A pool robot's lid swings on two arms, and each arm needs a bearing block sunk in the rear deck; that makes 12,000 blocks a year. Measure from the hinge axis. The deck's pocket has its floor 13 below; there it is 22.4 wide and runs from its open front, 8.7 ahead, to 19 behind, and its walls lean outward by 0.6° as they rise. A 4 mm screw comes up through that floor 13.5 behind the axis. The hinge pin is 5 mm, 22 long. The arm is 15 wide and swings 92° from lying forward to standing upright, when its rear face is 4 ahead of the axis. The block has to stop it there, against 3.4 N m from someone pushing the lid. The lid's rear edge starts above the axis and sweeps round to the rear at 34.5 radius. The pocket opens into the pump's suction space, so the block should also shut it off from outside. Sun, splashes and chlorine are normal.

Pin bearing, stop and closure can be one piece. Acetal grips a pressed pin, lets the arm's sides slide dry on it and is tough enough for the stop. It has to be a black, UV-stabilised grade, because plain acetal turns chalky and brittle in the sun; it stands the little chlorine in pool water, but not concentrated chlorine. The block is injection moulded along the robot's length, with slides for the pin hole and the foot.

Two 3 mm cheeks leave a 16 mm room for the 15 mm arm. The pin is pressed into 4.92 mm holes and the arm turns on it. Over the arm lies a roof, 3 mm thick at the front and 2.2 mm where it meets the wall behind the arm, with its top 34.2 mm above the pin, so the lid's edge sweeps just clear of it and little air or water gets past.

The roof's front edge, 4 mm ahead of the axis, is the stop. It meets the arm about 33 mm above the pin, so 3.4 N m becomes about 100 N. The screw alone would let the block tip, so the rear cheeks come within half a millimetre of the pocket's back wall and lean on it. The screw's boss stands in its own room behind, which keeps the walls even.

CAD program (CadQuery, mm):

```python
"""Hinge block. Shuts its pocket in the rear deck; z = 0 is its foot, x = 0 its middle and y = 0 the hinge. The rear cheeks lean on the pocket when the lid is pushed against its stop."""

from math import radians, tan
import cadquery as cq

WALL = 3
DRAFT = 0.6
PILOT = 3.2
HINGE_Y = 168
HINGE_Z = 210
HINGE_HOLE = 4.92
BLOCK_X, BLOCK_Z, BLOCK_SCREW_Y = (80.5, 102.5), 197, 181.5
ROOF_R, ROOF_EDGE = 34.2, -4  # the lid's rear edge sweeps close over the roof of a hinge block, whose edge stops the arm


def prism(width, z0, z1, start, end, draft=DRAFT):
    """A block centred on x = 0, drawn out along y; it shrinks from start to end by the draft."""
    inset = abs(end - start) * tan(radians(draft))
    return (
        cq.Workplane("XZ", origin=(0, start, (z0 + z1) / 2))
        .rect(width, z1 - z0)
        .workplane(offset=start - end)
        .rect(width - 2 * inset, z1 - z0 - 2 * inset)
        .loft(ruled=True)
    )


def hinge_rooms():
    """The room of the arm, open to the front, and the room round the screw's boss, open to the rear."""
    width, roof = BLOCK_X[1] - BLOCK_X[0] - 2 * WALL, HINGE_Z - BLOCK_Z + ROOF_R
    front = [
        prism(width, WALL, roof - WALL, -8, 6),
        prism(width, WALL, roof + 2, -8, ROOF_EDGE),
        prism(4.8, WALL + 0.3, 10.6, 5, 9.4),
    ]
    boss = prism(8.8, 0, 13, 19, 9, -DRAFT)
    return front, [prism(width, WALL, roof, 19, 9).cut(boss)]


half, pin, y = (BLOCK_X[1] - BLOCK_X[0]) / 2, HINGE_Z - BLOCK_Z, BLOCK_SCREW_Y - HINGE_Y
roof, (front, rear) = pin + ROOF_R, hinge_rooms()

# the sides lean out towards the roof and draw in towards the rear
inset = 27 * tan(radians(DRAFT))
sides = (
    cq.Workplane("XZ", origin=(0, -8, 0))
    .polyline([(half, -2), (half + 0.55, 50), (-half - 0.55, 50), (-half, -2)])
    .close()
    .workplane(offset=-27)
    .polyline([(half - inset, -2), (half + 0.55 - inset, 50), (-half - 0.55 + inset, 50), (-half + inset, -2)])
    .close()
    .loft(ruled=True)
)

hinge = (
    cq.Workplane("YZ")
    .polyline([(-8, 0), (18.8, 0), (18.8, 27), (9, roof - 1.4), (0, roof - 0.1), (-8, roof + 0.1)])
    .close()
    .extrude(15, both=True)
    .intersect(sides)
)
for room in [*front, *rear]:
    hinge = hinge.cut(room)

hinge_hole = cq.Workplane("YZ", origin=(0, 0, pin)).circle(HINGE_HOLE / 2).extrude(half + 1, both=True)
pilot_r = (PILOT + 0.1) / 2
pilot = cq.Solid.makeCone(pilot_r, pilot_r - 10.5 * tan(radians(DRAFT)), 10.5, cq.Vector(0, y, 0), cq.Vector(0, 0, 1))

result = hinge.cut(hinge_hole).cut(cq.Workplane(obj=pilot))
```
